A winch driver pulls a handle 13 mm to free the drum, turns it 90 degrees anticlockwise as he sees it, and lets go; it must stay out. Design the rod behind that handle. Distances run outward from the clutch housing's mouth, with the clutch engaged.

- Shifting fork, 8 mm thick with a 10.2 mm hole: 29 to 37. It must swivel on the rod with 0.6 mm of end play and is kept by a DIN 6799 clip, size 8, on its inner side.
- Spring, 16 mm inside, from the fork to the housing at 69: pushes the fork inward with 34 to 54 N.
- Guide bore in cast aluminium, 14 mm: 69 to 98.5.
- Fixed dog screw from above at 75: point 4 mm in diameter, its tip 4.8 mm from the rod's axis. It sets both ends of the stroke and of the turn.
- Handle: bore 14 mm, from 100 to 123, with a vertical 4 mm cross pin at 111.

The outer end sees rain and road dirt. 1,000 a year.

The dog screw can do all the guiding if the rod carries an L-shaped groove. The long leg gives the 13 mm stroke, and the cross leg runs a quarter of the way round. At its end a notch 0.8 mm deep lets the spring draw the rod back onto the dog, so it stays out until it is turned by hand. The groove is 4.2 mm wide for the 4 mm point, and its floor lies 3.2 mm from the axis, 1.6 mm below the tip. Round the cross leg the floor is two flats at right angles, and the edge between them stands 4.53 mm from the axis. Halfway through the turn the tip therefore clears by only 0.27 mm, so the screw must not be set deeper than the 4.8 mm given.

Because the dog rubs on the groove and the end stands in the weather, I use stainless steel 420, hardened to 48 HRC. The rod is turned and milled, then ground to 13.92 mm to slide in the 14 mm bore.

The inner end steps down to 9.9 mm for the fork. Its shoulder at 37.6 leaves the end play, and a groove of 8 mm diameter takes the clip. The rod ends at 122, 1 mm short of the handle's floor, and is cross-drilled 4 mm at 111.

The part in FreeCAD (millimetres):

```python
"""Shifter rod."""

import FreeCAD as App
import Part
from FreeCAD import Vector

DOG_Z = 75
YOKE_Z = 29
YOKE_T = 8
YOKE_PLAY = 0.6
STROKE = 13
ROD_D = 14
ROD_PIN_D = 10
ROD_ENDS = (25, 122)
DOG_SLOT = 4.2
DOG_FLOOR = 3.2
DETENT = 0.8
HANDLE_Z = 100
HANDLE_PIN_Z = 11
HANDLE_PIN_D = 4


def half_section(*points):
    """A half section for revolving about Z, from (diameter, z) points."""
    corners = [Vector(d / 2, 0, z) for d, z in points]
    return Part.Face(Part.makePolygon(corners + corners[:1]))


def slot(start, end, normal):
    """A dog-wide slot between two end centres, cut outwards along normal."""
    along = (end - start).normalize() * (DOG_SLOT / 2)
    side = normal.cross(along)
    outline = Part.Wire([
        Part.Arc(start + side, start - along, start - side).toShape(),
        Part.LineSegment(start - side, end - side).toShape(),
        Part.Arc(end - side, end + along, end + side).toShape(),
        Part.LineSegment(end + side, start + side).toShape(),
    ])
    return Part.Face(outline).extrude(normal * ROD_D)


d, pin, (z0, z1), shoulder = ROD_D - 0.08, ROD_PIN_D - 0.1, ROD_ENDS, YOKE_Z + YOKE_T + YOKE_PLAY
shifter = half_section(
    (0, z0), (pin - 1, z0), (pin, z0 + 0.5), (pin, YOKE_Z - 1.1), (8, YOKE_Z - 1.1), (8, YOKE_Z), (pin, YOKE_Z), (pin, shoulder),
    (d, shoulder), (d, z1 - 1), (d - 2, z1), (0, z1),
).revolve(Vector(0, 0, 0), Vector(0, 0, 1), 360)

# L-shaped groove: the stroke, then the quarter turn
corner = Vector(0, DOG_FLOOR, DOG_Z - STROKE)
stroke = slot(corner, Vector(0, DOG_FLOOR, DOG_Z), Vector(0, 1, 0)).fuse(
    slot(corner, corner + Vector(ROD_D, 0, 0), Vector(0, 1, 0))
)
rest = Vector(DOG_FLOOR, 0, DOG_Z - STROKE)
turn = slot(rest, rest + Vector(0, ROD_D, 0), Vector(1, 0, 0)).fuse(
    slot(rest, rest + Vector(0, 0, DETENT), Vector(1, 0, 0))  # the spring draws this notch onto the dog
)
handle_pin = Part.makeCylinder(
    HANDLE_PIN_D / 2, 2 * ROD_D, Vector(0, -ROD_D, HANDLE_Z + HANDLE_PIN_Z), Vector(0, 1, 0)
)

result = shifter.cut(stroke).cut(turn).cut(handle_pin).removeSplitter()
Part.show(result)
```
